Technicians lose pen caps, so this piece ties the cap to the body. x is from the capped pen's front, rearward; y is from its axis.

- Cap: a 1.3 mm hole at x = 20.5, through a wall from y = 3.9 to 3.25. The nozzle's surface lies at y = 2.75, and nothing may touch it.
- Body: a 1.3 mm hole along y at x = 56.3, through a nose that slopes at 30 degrees; its faces are at y = 6.9 and 5.4 there. A sliding tube lies at y = 3.6.
- The cap may stay on while the nozzle is run out 35 mm, so the holes move from 36 to 71 mm apart. The piece mustn't pull the cap off.
- It is pressed in by hand, without glue, and stays in for the pen's life, from -10 to +50 °C.

200,000 a year.

It has to bend freely and squeeze through small holes, so it is a soft TPU moulding. The cord is 1 mm thick, which still fills over its length.

Laid out in bends, it has over 90 mm of cord between holes 36 mm apart. With the nozzle run out they are 71 mm apart, so it stays slack and doesn't pull on the cap. All the bends lie in one plane, which is the mould's parting plane.

Each end has a 1.3 mm peg with a barb 1.9 mm across. The barb gives as it passes the hole and opens behind the wall. A collar outside stops the peg from going in too far; at the body it is square to the sloping nose. The pegs end at y = 2.95 in the cap and 3.9 in the body. That is 0.2 mm clear of the nozzle and 0.3 mm clear of the sliding tube. With a barb rim of 0.15 mm, as at the body, and 0.29 mm of taper, the cap's peg would end at y = 2.78, only 0.03 mm clear of the nozzle. That is less than a soft moulding varies, so some pegs would rub on it. The rim of the cap's barb is therefore only 0.05 mm thick, which leaves 0.22 mm of taper to lead it in. Where it leaves the peg, that barb is 0.22 mm thick instead of 0.37, so it folds back at about a third of the pull. Whether it still holds must be tried on the first mouldings, by swinging the pen by its cap at +50 °C, where TPU is softest.

CAD program (FreeCAD, mm):

```python
"""Tether. A soft cord, moulded flat, with a collar and a barb that squeezes through its hole at each end."""

import FreeCAD as App
import Part
from FreeCAD import Vector

SIDE = 17
HALF = SIDE / 2
NOSE_X, BODY_X, NOSE_D = 51.5, 59, 8.3
CAP_D = 8
TETHER_D, PEG_X, PEG_D, PEG_BARB = 1, (20.5, 56.3), 1.3, 0.3
TETHER = [(PEG_X[0], 4.2), (22.5, 7.5), (25, 11.5), (28.2, 16.2), (32, 20), (34.6, 19), (32.8, 12.8), (29.6, 7.6), (28.6, 5), (30.4, 4.2), (32.8, 7.8), (35, 12.4),
          (37.2, 13), (38, 9), (39, 5.2), (41.6, 4.6), (42.2, 7), (40, 13), (41.4, 16.5), (44.8, 17.4), (48, 15.2), (51.8, 11.4), (PEG_X[1] - 0.6, 8)]

Y = Vector(0, 1, 0)
slope = Vector(NOSE_D / 2 - HALF, BODY_X - NOSE_X, 0)  # square to the nose's face
r = PEG_D / 2

points = [Vector(x, y, 0) for x, y in TETHER]
start = Vector(0.3, 1, 0)
cord = Part.BSplineCurve()
cord.interpolate(Points=points, InitialTangent=start, FinalTangent=slope * -1)
circle = Part.Circle(points[0], start, TETHER_D / 2)
circle.XAxis = Vector(0, 0, 1)
tether = Part.Wire(cord.toShape()).makePipeShell([Part.Wire(circle.toShape())], True, False)

# collars
parts = [
    Part.makeCylinder(1.2, 1.3, Vector(PEG_X[1], 7, 0), slope),
    Part.makeCylinder(1.1, 0.6, Vector(PEG_X[0], CAP_D / 2 - 0.1, 0), Y),
]

for x, top, barb, rim, tip in ((PEG_X[0], 4.3, 3.22, 0.05, 2.95), (PEG_X[1], 7.5, 4.85, 0.15, 3.9)):  # pegs; the cap's has a thin barb, to stay clear of the nozzle
    parts += [
        Part.makeCylinder(r, top - barb, Vector(x, barb, 0), Y),
        Part.makeCylinder(r + PEG_BARB, rim, Vector(x, barb - rim, 0), Y),
        Part.makeCone(r - 0.1, r + PEG_BARB, barb - rim - tip, Vector(x, tip, 0), Y),
    ]

result = tether.multiFuse(parts).removeSplitter()
Part.show(result)
```
